At each end of the loader's clam bucket a plate closes the back blade and carries the jaw's hinge. Put the datum at the hinge's centre; x runs rearward, z up.

The hinge pin is 3.95 mm in diameter. The blade is a 2 mm sheet whose end gets welded to this plate. At this plate its rear face runs from (8, -42.5) up to (2.7, -8.9), leaning 9° forward, and its short toe runs from the lower end down to (-0.7, -47.4). A guard plate behind is butt-welded along a straight line from (10, -42.9) to (4.8, -5.5). The ground is at z = -47.5. The jaw's side swings past the inner face, 0.5 mm away. Two bolt heads stand 1.1 mm out from it towards this plate, and sweep round the front and top of the hinge, no nearer its centre than 5.2 mm.

When the jaw closes, its cylinder pulls this plate upward at the pin with about 80 N. Sand and damp; black paint. Two per bucket, 600 a year.

This plate is a hinge cheek and an end cap in one. I laser-cut it from 1.5 mm stainless 304, which welds to the blade and guard, and ream the 4 mm hinge hole in line with its partner after welding, because welding would pull two finished holes out of line.

The rear edge is straight and follows the guard's line, so the two butt together without a gap. The front edge curves, covering the blade's end and all but the last millimetre of its toe.

The hinge hole leaves the least metal: about 2 mm behind it and 2.6 mm in front. The 80 N pull gives 80 / (4.6 x 1.5) = 12 MPa there, and 80 / (4 x 1.5) = 13 MPa on the hole's wall, so 1.5 mm is ample. The top corners are rounded to 4 mm, which keeps them within 4.8 mm of the hinge's centre and so clear of the jaw's bolt heads; a sharp front corner would be hit. The plate is flat and symmetrical through its thickness, so one shape serves both ends.

The part in OpenSCAD (millimetres):

```openscad
// Blade side. The hinge's centre is at JAW_HINGE, not on the origin; x runs rearward, y is the brief's z, and the thickness lies along z.

$fn = 96;

SHEET = 1.5;
PIN = 4;
JAW_HINGE = [-84, 47.5];
ARC_STEPS = 24;

function polar(point, length, angle) =
    [point.x + length * cos(angle), point.y + length * sin(angle)];

function heading(start, end) = atan2(end.y - start.y, end.x - start.x);

// The arc that rounds a corner between two headings
function corner_arc(corner, way_in, way_out) =
    let (
        radius = corner[2],
        turn = (way_out - way_in + 540) % 360 - 180,
        back = radius * abs(tan(turn / 2)),
        side = sign(turn) * radius,
        centre = polar(polar(corner, -back, way_in), side, way_in + 90)
    )
    [for (i = [0:ARC_STEPS]) polar(centre, side, way_in - 90 + turn * i / ARC_STEPS)];

// A polygon whose corners are [x, y] or [x, y, radius]
module rounded(corners) {
    n = len(corners);
    ways = [for (k = [0:n - 1]) heading(corners[k], corners[(k + 1) % n])];
    polygon([
        for (k = [0:n - 1])
            each len(corners[k]) == 3
                ? corner_arc(corners[k], ways[(k + n - 1) % n], ways[k])
                : [corners[k]]
    ]);
}

module blade_side() {
    linear_extrude(height = SHEET, center = true)
        difference() {
            rounded([[-85, 0], [-74, 4.6], [-80.6, 52, 4], [-89, 52, 4], [-87.5, 36, 40], [-83.3, 12, 30]]);
            translate(JAW_HINGE)
                circle(d = PIN);
        }
}

blade_side();
```
